The on-off switch of a prosthetic hand sits under a cover on the hand's back. Its own lever is too small for a fingertip, so it needs a knob.

Heights are from the top of the switch's body. The lever is 3 mm high, 1.5 mm along the hand and 2 mm across it, and slides 2 mm across the hand. The cover's outer face lies at 1.25 mm. Its opening, centred on the middle of the travel, is 7.2 mm along the hand and 9.8 mm across. The cover must lift off for service with the knob still in place.

The wearer works it with one finger of the other hand, through the opened glove. One per hand, 300 a year.

The cover has to pass over the knob, so the knob can't be wider than the opening. I make it 6.4 mm along the hand and 7 mm across. That leaves 0.4 mm on every side, also at both ends of the 2 mm travel.

It starts 0.35 mm above the switch's body, so it doesn't rub, and rises to 5.05 mm. A fingertip then finds 3.8 mm standing out of the cover and pushes on a flank 6.4 mm wide. The top slopes down toward the wrist.

A pocket of 1.8 by 2.3 mm takes the lever to a depth of 2.65 mm and leaves 0.98 mm of material above it at the thinnest place. The lever is bonded in, because it is too short to hold a knob by friction. A pocket of exactly the lever's size leaves no room for adhesive or for the print's tolerance, and the lever may not go in, so this one is 0.15 mm larger on every side. A knob bonded on that far off centre still clears the cover's opening by 0.25 mm. Printed in PA12, the small sloped block needs no mould.

The model, in build123d:

```python
"""Switch knob.

z = 0 is the underside of the switch's circuit board, 4.3 mm below the top of the switch's body; x runs along the hand toward the wrist.
The heights in KNOB are the hand's own y, which is BOARD_Y more than z.
"""

import math
from build123d import *

def outline(*corners, z=0):
    """A face through corners (x, y) or (x, y, radius), counterclockwise."""
    points, rounds = [Vector(c[0], c[1], z) for c in corners], []
    for k, (p, corner) in enumerate(zip(points, corners)):
        back, on = (points[k - 1] - p).normalized(), (points[(k + 1) % len(points)] - p).normalized()
        radius, half = corner[2] if len(corner) > 2 else 0, math.radians(back.get_angle(on)) / 2
        reach, rise = radius / math.tan(half), radius / math.sin(half) - radius
        rounds.append((p + back * reach, p + (back + on).normalized() * rise, p + on * reach))
    return joined(rounds)


def joined(rounds):
    edges = []
    for (start, middle, end), following in zip(rounds, rounds[1:] + rounds[:1]):
        if (start - end).length > 1e-6:
            edges.append(Edge.make_three_point_arc(start, middle, end))
        if (end - following[0]).length > 1e-6:
            edges.append(Edge.make_line(end, following[0]))
    return Face(Wire(edges))


UP = (Align.CENTER, Align.CENTER, Align.MIN)
BACK_Y = 9
BOARD_T = 0.8
BOARD_PAD_T = 0.25
BOARD_Y = BACK_Y + BOARD_PAD_T
SWITCH = (3.7, 8.5, 3.5)
SWITCH_LEVER = (1.5, 2, 3)
LEVER_GAP = 0.15  # on every side of the lever, for adhesive and the print's tolerance
KNOB = [(-3.2, 13.9), (3.2, 13.9), (3.2, 16.8), (-2.5, 18.6), (-3.2, 17.2)]
KNOB_L = 7


def back_profile(points, start):
    """A face across the hand's back through points (x, y of the hand), at that height across the hand."""
    return Plane.XZ.offset(start) * outline(*[(x, y - BOARD_Y) for x, y in points])


with BuildPart() as knob:
    extrude(back_profile(KNOB, -KNOB_L / 2), KNOB_L, dir=(0, -1, 0))
    Box(SWITCH_LEVER[0] + 2 * LEVER_GAP, SWITCH_LEVER[1] + 2 * LEVER_GAP, BOARD_T + SWITCH[2] + SWITCH_LEVER[2], align=UP, mode=Mode.SUBTRACT)

result = knob.part
```
